The handle of a pool robot turns on two of these pins, one in each leg. Each pin also shifts along a slot, to set the handle straight or at 9.3°, which draws the pin 2 mm inboard.

Distances run from the face of the handle's collar, in mm.
- Inboard: a slot 18.4 high in the side cheek, from 5 to 12.5; then a lock comb with notches 19.2 wide, from 12.8 to 16. The pin must not pull out through the comb. Room ends at 48, at the cable's plug; until that is fitted, it ends at 92.
- Outboard: a bore of 15.1, 13.1 across two flats, to 16.9; then a hollow leg. The leg cover's boss stands at 29, and a 3.9 × 16 thread-forming screw comes through it, head seated at 32.5.
- Load: 100 N upward from the handle, carried by the slot.
- The handle swings through 200°, in pool water without grease.
- Fitted from inboard. Yearly need: 40,000.

The pin turns and slides in a plastic slot without grease, which suits acetal. It is moulded in two halves, so the bearing length has no taper.

That length is 17.4 mm in diameter, 1 mm less than the slot's height. A 24 mm head, 3 mm thick, sits behind the comb, which is 19.2 mm wide at its notches. Its face is 16.4 mm from the collar, so it clears the comb even when the pin stands at 9.3°.

Outboard the pin steps down to a 14.8 mm shank, 12.8 mm across its flats. The shoulder meets the collar, and the flats keep the pin from turning while its screw is driven. A 9 mm nose ends 0.15 mm short of the cover's boss, so the one screw draws the shoulder tight and clamps the cover too.

The load acts at most 12.5 mm from the shoulder. That gives 1,250 N·mm and under 5 MPa in the shank, so the pin can be cored out from the head for even walls.

The model, in build123d:

```python
"""Pivot pin. Its screw draws the shoulder against the handle's collar, and the leg cover against the leg.
x runs outboard from the robot's middle; the collar's face is at x = 177."""

import math
from build123d import *

DRAFT = 0.6
PILOT = 3.0  # for thread-forming screws 3.9
LOCK_X = 161
PIVOT_D = 18
LEG_SEAM = 206
COLLAR_X = 177
SHANK_D = 14.8
SHANK_FLATS = 12.8
SHANK_END = 194.5
CUT = Mode.SUBTRACT


def across(along, at=0.0):
    """The sketch plane square to an axis. Sketch coordinates are (y, z), (x, z) or (x, y)."""
    return {"x": Plane.YZ.offset(at), "y": Plane.XZ.offset(-at), "z": Plane.XY.offset(at)}[along]


def rect(u0, u1, v0, v1, radius=0):
    return [(u0, v0, radius), (u1, v0, radius), (u1, v1, radius), (u0, v1, radius)]


def corners_of(corners):
    """Each corner with its radius and the directions to the one before and the one after."""
    points = [Vector(*c[:2]) for c in corners]
    for k, (p, c) in enumerate(zip(points, corners)):
        yield p, c[2] if len(c) > 2 else 0, (points[k - 1] - p).normalized(), (points[(k + 1) % len(points)] - p).normalized()


def inset(corners, by):
    """The outline moved inward, with its radii kept concentric."""
    sense = math.copysign(1, sum(a[0] * b[1] - b[0] * a[1] for a, b in zip(corners, corners[1:] + corners[:1])))
    moved = []
    for p, radius, back, on in corners_of(corners):
        n0, n1 = Vector(back.Y, -back.X) * sense, Vector(-on.Y, on.X) * sense
        q = p + (n0 + n1) * (by / (1 + n0.dot(n1)))
        moved.append((q.X, q.Y, radius and max(radius - by * math.copysign(1, n0.dot(on)), 0.3)))
    return moved


def sketch(corners):
    """A face from corners (u, v) or (u, v, radius)."""
    bends, edges = [], []
    for p, radius, back, on in corners_of(corners):
        half = math.radians(back.get_angle(on)) / 2
        leg = radius / math.tan(half)
        bends.append((p + back * leg, p + (back + on).normalized() * (radius / math.sin(half) - radius) if radius else None, p + on * leg))
    for (start, middle, end), following in zip(bends, bends[1:] + bends[:1]):
        if middle is not None:
            edges.append(Edge.make_three_point_arc(start, middle, end))
        if (following[0] - end).length > 1e-5:
            edges.append(Edge.make_line(end, following[0]))
    return Face(Wire(edges))


def lofted(rows, along="z", ruled=True):
    """A loft through (place on the axis, outline) rows."""
    return loft([across(along, at) * (c if isinstance(c, Face) else sketch(c)) for at, c in rows], ruled=ruled, clean=False, mode=Mode.PRIVATE).solid()


def pad(corners, start, end, along="z", draft=DRAFT):
    """An outline extruded from start to end; it narrows on the way by the draft."""
    if draft:
        return lofted([(start, corners), (end, inset(corners, abs(end - start) * math.tan(math.radians(draft))))], along)
    face = corners if isinstance(corners, Face) else sketch(corners)
    return extrude(across(along, start) * face, end - start, dir=across(along, 1).origin, mode=Mode.PRIVATE).solid()


def turned(profile, along="z", at=(0, 0)):
    """A (radius, height) profile revolved about an axis through a sketch point."""
    solid = revolve(Plane.XZ * sketch(profile), Axis.Z, mode=Mode.PRIVATE).solid()
    return Plane(across(along).from_local_coords(tuple(at)), x_dir=across(along).x_dir, z_dir=across(along, 1).origin) * solid


def post(d, start, end, along="z", at=(0, 0), draft=DRAFT, lead=0):
    """A round boss or core pin of diameter d at its start; lead chamfers its end."""
    r, way = d / 2 - abs(end - start) * math.tan(math.radians(draft)), math.copysign(lead, end - start)
    return turned([(0, start), (d / 2, start), *([(r, end - way), (r - lead, end)] if lead else [(r, end)]), (0, end)], along, at)


def hole(d, mouth, floor, along="z", at=(0, 0), lead=0.4, draft=0):
    """A hole with a lead-in at its mouth."""
    r, way = d / 2 - abs(floor - mouth) * math.tan(math.radians(draft)), math.copysign(lead, floor - mouth)
    return turned([(0, mouth), (d / 2 + lead, mouth), (d / 2, mouth + way), (r, floor), (0, floor)], along, at)


def pilot(mouth, floor, along="z", at=(0, 0)):
    """The cored hole for a thread-forming screw."""
    return hole(PILOT + 0.1, mouth, floor, along, at, 0.3, 0.55)


def block(x0, x1, y0, y1, z0, z1):
    return pad(rect(x0, x1, y0, y1), z0, z1, draft=0)


def pivot_shank(play, start, end):
    """Round, with two flats that hold the pin against its screw."""
    return post(SHANK_D + play, start, end, "x", draft=0) & block(start, end, -(SHANK_FLATS + play) / 2, (SHANK_FLATS + play) / 2, -SHANK_D, SHANK_D)


def pivot_pin_hollow():
    return turned([(0, LOCK_X - 5), (6.3, LOCK_X - 5), (6, COLLAR_X - 3), (4.4, COLLAR_X - 3), (4.2, SHANK_END - 3), (0, SHANK_END - 3)], "x")


head, neck, r, end = LOCK_X - 3.4, LOCK_X - 0.4, PIVOT_D / 2 - 0.3, LEG_SEAM - 0.15
with BuildPart() as pin:
    add(turned([(0, COLLAR_X), (SHANK_D / 2, COLLAR_X), (SHANK_D / 2, SHANK_END - 1.5), (SHANK_D / 2 - 1.5, SHANK_END), (4.5, SHANK_END), (4.5, end - 0.5), (4, end), (0, end)], "x"))
    add(pivot_shank(0, COLLAR_X, end), mode=Mode.INTERSECT)
    add(turned([(0, head), (12, head), (12, neck), (r, neck), (r, COLLAR_X), (0, COLLAR_X)], "x"))
    add([pivot_pin_hollow(), pilot(end, SHANK_END - 3, "x")], mode=CUT)

result = pin.part
```
